A blimp's tilting thruster is carried by an 8 mm tube, and this piece joins tube, servo and tilt bearings; four are needed a year. Stations run outboard along the tilt axis from the inboard face of the servo's ears: the 22.8 × 12.2 mm servo has its output on the axis, its body's middle 5.3 mm to one side, 2.5 mm ears with screws 27.8 mm apart, and goes in with its coupler fitted; two flanged 4 × 8 × 3 mm bearings seat against faces at 29 and 47; the tube lies 17 mm below, ends at 22 and takes a 2 mm cross pin at −4. A propeller guard sweeps round 27 mm from the axis, a fan of 14 mm radius and 134° width on the coupler, at 15 to 17.5, must be stopped just past 90° each way, two 1.3 mm motor leads need guiding, and a 10 N knock may land at 150.

Servo and bearings must stay in line, so one PA12 print holds both, and the tube as well.

The servo's ears rest on a 7 mm wall whose window is open at the top, so the servo drops in with its coupler on. The bearing housing is 13 mm across. Its bore is 8.25 mm, because a printed seat cannot hold a press fit; epoxy fills the gap while the shaft lines the bearings up.

The tube enters a sleeve 32 mm deep, bored to 8.1 mm, with a cross hole for the pin. The sleeve is 12.4 mm outside and runs on past the coupler, so it also serves as the fan's stop, at about 93°. A 4 mm hole at its end lets powder out.

A 5 mm web joins sleeve and housing. A fore-and-aft knock twists it with 10 × 112 N·mm, about 9 MPa over its 18 mm depth.

There is a keyhole guide on each side of the wall. Both leads are pushed into one of them from below, so the same bracket serves either end of the tube. All corners stay within 24 mm of the axis, clear of the guard.

The part in build123d (millimetres):

```python
"""Bracket. Sleeve for the beam, cradle for the servo and housing for the two bearings, in one print."""

from build123d import *

BEAM_L = 200
BEAM_D = 8
BEAM_PLAY = 0.1
BEAM_SLEEVE = 12.4
BEAM_PIN_D = 2
LEAD_IN = 0.4
UNDERSIZE = 0.06  # small holes in nylon are drawn as printed, and then cleared with a drill
BOND_PLAY = 0.25  # printed seats hold 0.2 either way: bearings and shafts go in free, and epoxy fills the gap
POD_Y, POD_AT = 150, 72
SERVO_L = 22.8
SERVO_W = 12.2
SERVO_AXIS = 6.1
SERVO_EAR_T = 2.5
SERVO_HOLES = 27.8
BEARING_D = 8
HOUSING_D = 13
HOUSING_FROM = 29
HOUSING_TO = 47
BEAM_DROP, SLEEVE_FROM, BRACKET_PIN_AT = 17, -10, -4
WALL_T, WALL_X, GUIDE_X, GUIDE_Y, GUIDE_D = 7, (-22.5, 14.5), 9.5, -13.5, 4.5
PILOT_M2 = 1.6
LEAD_D = 1.3
SERVO_Y = POD_Y - POD_AT
BEAM_DRILL_POINT = 0.3 * (BEAM_D + BEAM_PLAY)
SERVO_MID = SERVO_AXIS - SERVO_L / 2
EAR_X = (SERVO_MID - SERVO_HOLES / 2, SERVO_MID + SERVO_HOLES / 2)
SIDES = (-1, 1)  # the two sides of the tilt axis, along x
UP = (Align.CENTER, Align.CENTER, Align.MIN)


def round_edges(part, radius):
    return part.edges().filter_by(GeomType.CIRCLE).filter_by(lambda e: abs(e.radius - radius) < 1e-3)


beam_end, top = BEAM_L / 2 - SERVO_Y, SERVO_W / 2
with BuildPart() as bracket:
    with Locations((0, 0, HOUSING_FROM)):
        Cylinder(HOUSING_D / 2, HOUSING_TO - HOUSING_FROM, align=UP)
    with Locations((0, -BEAM_DROP, SLEEVE_FROM)):
        Cylinder(BEAM_SLEEVE / 2, HOUSING_FROM - SLEEVE_FROM + 4, align=UP)
    with BuildSketch(Plane.YZ):  # web from the sleeve up to the housing
        Polygon((-BEAM_DROP, HOUSING_FROM - 6), (-11, HOUSING_FROM - 6), (-7, HOUSING_FROM), (0, HOUSING_FROM), (0, HOUSING_TO), (-7, HOUSING_TO), (-BEAM_DROP - 3, HOUSING_FROM + 4), align=None)
    extrude(amount=2.5, both=True)
    with BuildSketch(Plane.XY.offset(SERVO_EAR_T)) as wall:
        Polygon((WALL_X[0], top), (WALL_X[0], -top - 2), (-13, -BEAM_DROP - 2), (WALL_X[1], -BEAM_DROP - 2), (WALL_X[1], top), align=None)
        fillet(wall.vertices(), 2)
        with Locations((SERVO_MID, 1)):
            Rectangle(SERVO_L + 0.5, SERVO_W + 2.4, mode=Mode.SUBTRACT)
        with Locations(*[(x, 0) for x in EAR_X]):
            Circle((PILOT_M2 - UNDERSIZE) / 2, mode=Mode.SUBTRACT)
        with Locations(*[(side * GUIDE_X, GUIDE_Y) for side in SIDES]):  # the motor's leads are pushed into these ways from below
            Circle(GUIDE_D / 2, mode=Mode.SUBTRACT)
            Rectangle(LEAD_D - 0.1, BEAM_DROP, align=(Align.CENTER, Align.MAX), mode=Mode.SUBTRACT)
    extrude(amount=WALL_T)
    with Locations((0, 0, HOUSING_FROM)):
        Cylinder((BEARING_D + BOND_PLAY) / 2, HOUSING_TO - HOUSING_FROM, align=UP, mode=Mode.SUBTRACT)
    chamfer(round_edges(bracket, (BEARING_D + BOND_PLAY) / 2), 0.15)
    with Locations((0, -BEAM_DROP, SLEEVE_FROM)):
        Cylinder((BEAM_D + BEAM_PLAY) / 2, beam_end - SLEEVE_FROM, align=UP, mode=Mode.SUBTRACT)
    chamfer(round_edges(bracket, (BEAM_D + BEAM_PLAY) / 2).sort_by(Axis.Z)[0], LEAD_IN)
    with Locations((0, -BEAM_DROP, beam_end)):
        Cone((BEAM_D + BEAM_PLAY) / 2, 0, BEAM_DRILL_POINT, align=UP, mode=Mode.SUBTRACT)
    with Locations((0, -BEAM_DROP, HOUSING_FROM - 8)):  # lets the powder out of the sleeve
        Cylinder(2, 20, align=UP, mode=Mode.SUBTRACT)
    with Locations((0, -BEAM_DROP, BRACKET_PIN_AT)):
        Cylinder((BEAM_PIN_D - UNDERSIZE) / 2, 2 * BEAM_SLEEVE, rotation=(0, 90, 0), mode=Mode.SUBTRACT)

result = bracket.part
```
